This is the left wall of a small hanging desk cabinet with a sloping drop front; 300 are needed a year. Heights count from its lower edge, distances ahead from the centre line of the post behind it, whose front face is at 25 mm. It is 382 mm high. An 18 mm floor board butts against its inner face at the bottom, and an 18 mm top meets it at the upper corner, where no board edge may show. Its front edge, to be covered by a strip, runs from 288 mm ahead at the bottom to 193 mm at the top. A stay plate pulls with 300 N at 183 mm ahead and 290 mm up, through screws 18 mm above (two, 10 mm apart) and 18 mm below. A hinge is screwed underneath at 277 and 253 mm ahead, 9 mm from the inner face, and pushes back with about 210 N.

Screws must hold both in the face and in the lower edge, so I take 18 mm teak-veneered plywood. The hinge's 4 mm screws then run up the middle of the board, in 2.8 mm pilots 29 mm deep.

The top end is mitred at 45 degrees, which hides both boards' edges. Four 6 mm dowel holes locate that joint and four more the floor. All end 15 mm in from the inner face and leave 3 mm of wood, so nothing shows outside. The stay plate gets three 2.1 mm pilots, also 15 mm deep.

The rear edge stops at 25.5 mm, 0.5 mm ahead of the post. The side goes in freely, yet its lower end soon bears on the post when someone leans on the open flap.

Holes in the face, outline and mitre are all cut from the inner face on the router, so they share one reference. The panel is lacquered.

The part in CadQuery (millimetres):

```python
"""Left side."""

from math import cos, radians, tan
import cadquery as cq

POST_D = 50
PITCH = 44
BOARD = 18
LENGTH, REAR = 850, 15
SHELF_D, LOW_D = 220, 310
SIDE_LIP = 12
LOW_Z = 324
CASE_UP = 19
CASE_DOWN = 8
LUG_FLAT = 3
SLOPE = 14
END_PLAY = 0.5
DOWEL_D, DOWEL_L, DOWEL_X, MITRE_DOWEL_Z = 6, 25, 409, 5.5
TOP_DOWELS, BOTTOM_DOWELS = (-150, -115, -80, -45), (-220, -165, -110, -55)
FLAP_RECESS = 8
PIVOT_DROP = 6
SHOE_SCREWS = (0, 24)
STAY_Y = -183
STAY_Z = 1068
PLATE_SCREWS = ((18, -5), (18, 5), (-18, 0))
PILOT = 2.1
SHORT_SCREW = 16
STOUT_PILOT = 2.8
SHOE_SCREW_L = 30
SIDE_X = LENGTH / 2 - BOARD
NOTCH_Y = -POST_D / 2 - END_PLAY
LUG_DROP, TOP_Z = BOARD + LUG_FLAT, LOW_Z + CASE_UP * PITCH
TIE_Z = TOP_Z - LUG_DROP - CASE_DOWN * PITCH     # the cabinet hangs by its top; the screws into its floor float in their holes
CASE_Z, FLOOR_Z = TIE_Z - BOARD / 2, TIE_Z + BOARD / 2
CASE_H = TOP_Z - CASE_Z
FLAP_Z = FLOOR_Z
LEAN = radians(SLOPE)


def front_y(z):
    """The cabinet's sloping front at a height."""
    return REAR - SHELF_D - (TOP_Z - z) * tan(LEAN)


PIVOT_Z = FLAP_Z - PIVOT_DROP
PIVOT_Y = front_y(PIVOT_Z) + (FLAP_RECESS + BOARD - PIVOT_DROP) / cos(LEAN)

SIDE_CORNERS = [(front_y(CASE_Z) + SIDE_LIP / cos(LEAN), 0), (NOTCH_Y, 0), (NOTCH_Y, CASE_H), (front_y(TOP_Z) + SIDE_LIP / cos(LEAN), CASE_H)]
SIDE_DOWELS = [(y, CASE_H - BOARD + MITRE_DOWEL_Z) for y in TOP_DOWELS] + [(y, BOARD / 2) for y in BOTTOM_DOWELS]
SIDE_PILOTS = [(STAY_Y + y, STAY_Z - CASE_Z + z) for z, y in PLATE_SCREWS]
DOWEL_DEPTH = DOWEL_X + (DOWEL_L + 1) / 2 - SIDE_X


def make_left_side():
    """x = 0 is its inner face, z = 0 its lower edge; its rear edge stands just ahead of the post."""
    mitre = (
        cq.Workplane("XZ")
        .polyline([(0, CASE_H - BOARD), (-BOARD, CASE_H), (0, CASE_H)])
        .close()
        .extrude(LOW_D)
    )
    shoe_pilots = (
        cq.Workplane("XY")
        .pushPoints([(-BOARD / 2, PIVOT_Y + y) for y in SHOE_SCREWS])
        .circle(STOUT_PILOT / 2)
        .extrude(SHOE_SCREW_L - 1)
    )
    return (
        cq.Workplane("YZ")
        .polyline(SIDE_CORNERS)
        .close()
        .extrude(-BOARD)
        .cut(mitre)
        .pushPoints(SIDE_DOWELS)
        .hole(DOWEL_D, DOWEL_DEPTH)
        .pushPoints(SIDE_PILOTS)
        .hole(PILOT, SHORT_SCREW - 1)
        .cut(shoe_pilots)
    )


result = make_left_side()
```
